Design the left-hand one, seen from outside, of two doors on a router's electrical bay, the one that carries the lock. Measure from its hinge axis, which is upright: two 6 mm shoulder screws, one on the frame tube above and one on the tube below, 300 mm apart, each with a 1.6 mm washer. The hinge-side post begins 25 mm beyond the axis; its outer face lies 13 mm in front of the axis, and its corner is rounded to 8 mm. The doors meet 405 mm the other way, and the outer faces lie 20 mm in front of the axis. The other door has a lip that reaches 12 mm past the seam, 32 mm behind the outer face, and this door must hold it shut. Behind the lip is a fixed bar, 26 mm wide and centred on the seam, for the cam of a bought 22 mm panel lock. The door must open past 100 degrees and take an M4 earth screw. A fan blows filtered air into the bay. We make 300 a year, for dusty hire work.

One key should hold both doors, so this door shuts on the other one's lip. That sets its depth: the flanges are 32 mm, and the free edge presses on the lip. It is a pan of 1.5 mm DC01, laser-cut, folded on four sides and powder coated, 417 x 296 mm.

The height leaves 0.8 mm of play after two washers. The hinge needs no extra parts, because the upper and lower flanges have 6.2 mm holes for the shoulder screws, 14 mm from the edge. They are plugged for coating, as 0.1 mm of powder on the wall would use up their 0.2 mm of play. That edge stops 11 mm short of the post, which lets the door swing to about 114 degrees. The slot has no seal: only the fan's filtered air, blowing out through it, keeps dust from the bay, and only while the fan runs.

The 22.5 mm lock hole is 24 mm from the free edge. The lock's body passes beside the lip, and its cam still reaches behind the bar. A 4.5 mm hole in the hinge-side flange takes the earth screw. A 12 mm circle round it on the inside is masked from the powder, so that the earth terminal sits on bare steel.

The part in CadQuery (millimetres):

```python
"""Lock door. The origin is the middle of its outer face, with y up and z outward; the hinge axis lies at x = -194.5, z = -20."""

import cadquery as cq

CLEAR = {3: 3.4, 4: 4.5, 5: 5.5, 6: 6.6, 8: 9.0, 12: 13.5}
WASHER = {5: (10, 5.3, 1), 6: (12, 6.4, 1.6), 8: (16, 8.4, 1.6)}  # outside, bore, thickness
THIN = 1.5
LEG_TUBE = (200, 200, 5, 8)
TIE_TUBE = (80, 80, 5, 8)
LEG_W = LEG_TUBE[0]
BAY_H = 300
POST_Y = 1100
PANEL_X = 702
PANEL_GAP = 2
DOOR_DEEP = 32
PIVOT_X = 682
DOORWAY = (LEG_W, POST_Y - TIE_TUBE[0] / 2)
HINGE_GAP = 11
PIVOT_INSET = 14
DOOR_PLAY = 0.8
PIVOT_HOLE = 6.2
DOOR_W, DOOR_H = (DOORWAY[1] - DOORWAY[0]) / 2 - HINGE_GAP - PANEL_GAP, BAY_H - 2 * WASHER[6][2] - DOOR_PLAY
PIVOT_U = DOOR_W / 2 - PIVOT_INSET
MOUNT_HOLE = 22.5
LOCK_AT = (DOOR_W / 2 - 24, -40)
DOOR_EARTH = (100, -18)


def folded(plane, span, deep, reach, t):
    """Sheet of thickness t, folded to a channel in the plane and running to reach on both sides of it.
    The bends' inside radius is t."""
    side, bend = span / 2, 2 * t
    return (
        cq.Workplane(plane)
        .moveTo(-side, -deep)
        .lineTo(-side, -bend)
        .tangentArcPoint((bend, bend))
        .lineTo(side - bend, 0)
        .tangentArcPoint((bend, -bend))
        .lineTo(side, -deep)
        .lineTo(side - t, -deep)
        .lineTo(side - t, -bend)
        .tangentArcPoint((-t, t))
        .lineTo(-side + bend, -t)
        .tangentArcPoint((-t, -t))
        .lineTo(-side + t, -deep)
        .close()
        .extrude(reach, both=True)
    )


def pan(width, height, deep):
    """A panel with four flanges; its outer face is z = 0."""
    corner = 2 * THIN + 1
    return folded("XZ", width, deep, height / 2 - corner, THIN).union(
        folded("YZ", height, deep, width / 2 - corner, THIN)
    )


# the pivots' holes in the lower and the upper flange
pivots = (
    cq.Workplane("XZ", origin=(-PIVOT_U, 0, PIVOT_X - PANEL_X))
    .circle(PIVOT_HOLE / 2)
    .extrude(DOOR_H, both=True)
)
lock = cq.Workplane("XY").center(*LOCK_AT).circle(MOUNT_HOLE / 2).extrude(DOOR_DEEP, both=True)
earth = (
    cq.Workplane("YZ", origin=(-DOOR_W / 2, *DOOR_EARTH))
    .circle(CLEAR[4] / 2)
    .extrude(2 * THIN, both=True)
)

result = pan(DOOR_W, DOOR_H, DOOR_DEEP).cut(pivots).cut(lock).cut(earth)
```
